- Under a heated oven chamber hang three layers of insulation. This part makes the second and the third, so 4,000 are needed a year.
- Datum: x from the cabinet's middle, y rearward from its front, depth down from the chamber's stiffening rings. The two layers fill depths 12 to 24 and 24 to 36.
- The side insulation, fitted later, stands above them out to x ±208.5 and is to be closed off from below.
- Front and rear insulation face them at y 13 and y 276.5.
- Four mounting angles, 30 mm wide, pass down through both layers at y 38 and 188. Their inner faces are at x ±172.5, and their feet point outward to x ±200.5.
- An M6 bolt in each foot, at x ±189.5, is fitted and tightened from above once the floor's layers are in place.
- Retaining pins with 4.5 mm feet: x ±135, y 38 and 188.
- The casing's lower flanges slide past at x ±218.
- Heaters behind the first layer reach 500 °C.

Both layers can share one outline, because angles and pins pass straight through them. I cut it flat from a roll of foil-faced aluminium silicate blanket, stocked as ceramic fibre board, which stands the heat behind the first layer.

The mat measures 417 x 263.5 x 12 mm. At 208.5 mm from the middle its edges lie flush with the outside of the side insulation and close its lower end, except at the notches. The casing's flanges still pass with 9.5 mm to spare.

Four notches, 40 mm wide and 36 mm deep, are open to the sides. They reach in exactly to the mounting angles' inner faces and leave 5 mm on either side of each angle. A plain slit for the upright leg wouldn't do: the wool would lie over the foot, and neither bolt nor socket could get to it.

Four 4.5 mm holes take the pins.

CAD program (build123d, mm):

```python
"""Outer bottom insulation. Origin: on its hot upper face (depth 12 or 24), over the middle of the cabinet's front; z points down."""

from build123d import *

SHEET = 1
RING_Y = (38, 188)  # the base's rails, and the chamber's rings of stiffeners over them
ROOM_W = 300
ROOM_D = 300
WALL = 2.5
RIM_Y = -26
BACK_Y = RIM_Y + ROOM_D
BACK_OUT = BACK_Y + WALL
OUT_X = ROOM_W / 2 + WALL
RIB_W = 40
RIB_H = 20
MOUNT_X = OUT_X + RIB_H
HEATER_Y = sum(RING_Y) / 2
POCKET_D = 6
POCKET_PITCH = 7
POCKET_X = OUT_X + POCKET_D / 2
SENSOR_Y, BULB_Y = HEATER_Y - POCKET_PITCH / 2, HEATER_Y + POCKET_PITCH / 2
BLANKET, PLIES = 12, 3  # aluminium silicate wool, 128 kg/m3, in plies with stepped joints; the outer mats are faced with foil
WOOL = BLANKET * PLIES
WOOL_FRONT = SHEET + BLANKET
SLIT_W = 12
WOOL_X = OUT_X + RIB_H
WOOL_PIN_FOOT = 4.5
LONG_PINS, SIDE_PINS = ([(s * x, y) for y in RING_Y for s in (-1, 1)] for x in (135, 60))  # on the rings: roof and floor, and the sides
half_width = WOOL_X + WOOL
pins = LONG_PINS
slits = ()
mounts = MOUNT_X
pockets = False

with BuildPart() as wool:
    with BuildSketch():
        with Locations((0, (WOOL_FRONT + BACK_OUT) / 2)):
            Rectangle(2 * half_width, BACK_OUT - WOOL_FRONT)
        with Locations(*pins):
            Circle(WOOL_PIN_FOOT / 2, mode=Mode.SUBTRACT)
        if pockets:  # sensor pockets, in the roof's mats only; none here
            with Locations((POCKET_X, SENSOR_Y), (POCKET_X, BULB_Y)):
                Circle(POCKET_D / 2, mode=Mode.SUBTRACT)
        for x, y in slits:
            with Locations((x, (y + BACK_OUT) / 2)):
                SlotCenterToCenter(BACK_OUT - y, SLIT_W, rotation=90, mode=Mode.SUBTRACT)
        if mounts:
            with Locations(*[(s * half_width, y) for s in (-1, 1) for y in RING_Y]):
                Rectangle(2 * (half_width - mounts), RIB_W, mode=Mode.SUBTRACT)
    extrude(amount=BLANKET)

result = wool.part
```
